A solenoid coil, 45 mm across, slides over a steel tube of 23 mm and needs a part that holds it there and keeps water out at its outer end to IP65. From the coil's flat end face outward, the tube is plain for 2.5 mm, carries an M23 x 1 thread up to 16 mm and ends at 22 mm in a 21.7 mm tip with a hand pin that must stay within reach; a rubber ring of 22 mm bore and 2.5 mm cord goes round the tube against the coil and has to be squeezed. Turned by hand or with a spanner to about 4 N m, it must stay within the coil's diameter and bear a warm coil and splashes of mineral oil, at 6,000 pieces a year.

The load is only that of a 4 N m tightening, so glass-filled nylon is strong enough, and it cannot rust. At 6,000 a year a mould pays, and it forms thread, grip and seal recess in one shot. The thread is released by an unscrewing core.

The recess for the ring is 29.2 mm wide and 2 mm deep, which squeezes the 2.5 mm cord by 20%. The rim round it lands on the coil, so the depth sets the squeeze and not the fitter's hand.

A clear bore of 23.4 mm runs to 3.5 mm and passes over the start of the tube's thread. From there 12.5 mm of thread engages. The outer opening is 22.2 mm, and the nut is 21 mm long, so the tube's tip comes through and stands out 1 mm with its hand pin free.

Ten flutes, 1.4 mm deep, give the fingers a grip on the 34.5 mm body. A hexagon 27 mm across flats takes the spanner. Flutes and hexagon taper by 0.6° and 1° to leave the mould.

The model, in FreeCAD:

```python
"""Coil nut."""

import math
import FreeCAD as App
import Part
from FreeCAD import Vector

TUBE_D = 23
NUT_D, NUT_L, NUT_NECK, NUT_RIBS, NUT_AF, NUT_HOLE = 34.5, 21, (33, 2.5), (3.5, 16), 27, 22.2
FLUTES = 10
FLUTE_R = 5
FLUTE_DEPTH = 1.4
NUT_SEAL, NUT_THREAD_START, NUT_THREAD_END = (29.2, 2), 3.5, 17.5
Z = Vector(0, 0, 1)


def tan(angle):
    return math.tan(math.radians(angle))


def rod(d, z0, z1):
    return Part.makeCylinder(d / 2, z1 - z0, Vector(0, 0, z0))


def cone(d0, d1, z0, z1):
    return Part.makeCone(d0 / 2, d1 / 2, z1 - z0, Vector(0, 0, z0))


def rim(part, z):
    """The largest circle at that height."""
    circles = [e for e in part.Edges
               if isinstance(e.Curve, Part.Circle) and abs(e.CenterOfMass.z - z) < 0.01]
    return max(circles, key=lambda e: e.Curve.Radius)


def hexagon(af, z):
    r = af / 2 / math.cos(math.radians(30))
    corners = [Vector(r * math.cos(math.radians(a)), r * math.sin(math.radians(a)), z)
               for a in range(0, 360, 60)]
    return Part.makePolygon(corners + corners[:1])


foot, top = NUT_RIBS
lean = (top - foot) * tan(0.6)

# The seam of the ribbed cone lies in the first flute
ribs = cone(NUT_D, NUT_D - 2 * lean, foot, top).rotated(Vector(), Z, 18)
ribs = ribs.makeFillet(1, [rim(ribs, top)])
flute = Part.makeCone(FLUTE_R, FLUTE_R + lean, top - foot,
                      Vector(NUT_D / 2 - FLUTE_DEPTH + FLUTE_R, 0, foot))
for i in range(FLUTES):
    ribs = ribs.cut(flute.rotated(Vector(), Z, 18 + i * 360 / FLUTES))

head = Part.makeLoft([hexagon(NUT_AF, top),
                      hexagon(NUT_AF - 2 * (NUT_L - top) * tan(1), NUT_L)], True, True)

nut = rod(NUT_NECK[0], 0, NUT_NECK[1])
nut = nut.multiFuse([rod(NUT_D, NUT_NECK[1], foot), ribs, head]).removeSplitter()
for bore in (
    rod(NUT_SEAL[0], 0, NUT_SEAL[1]),
    rod(TUBE_D + 0.4, 0, NUT_THREAD_START),
    rod(TUBE_D, 0, NUT_THREAD_END),
    cone(NUT_HOLE, NUT_HOLE + 0.1, NUT_THREAD_END, NUT_L),
):
    nut = nut.cut(bore)

result = nut.removeSplitter()
Part.show(result)
```
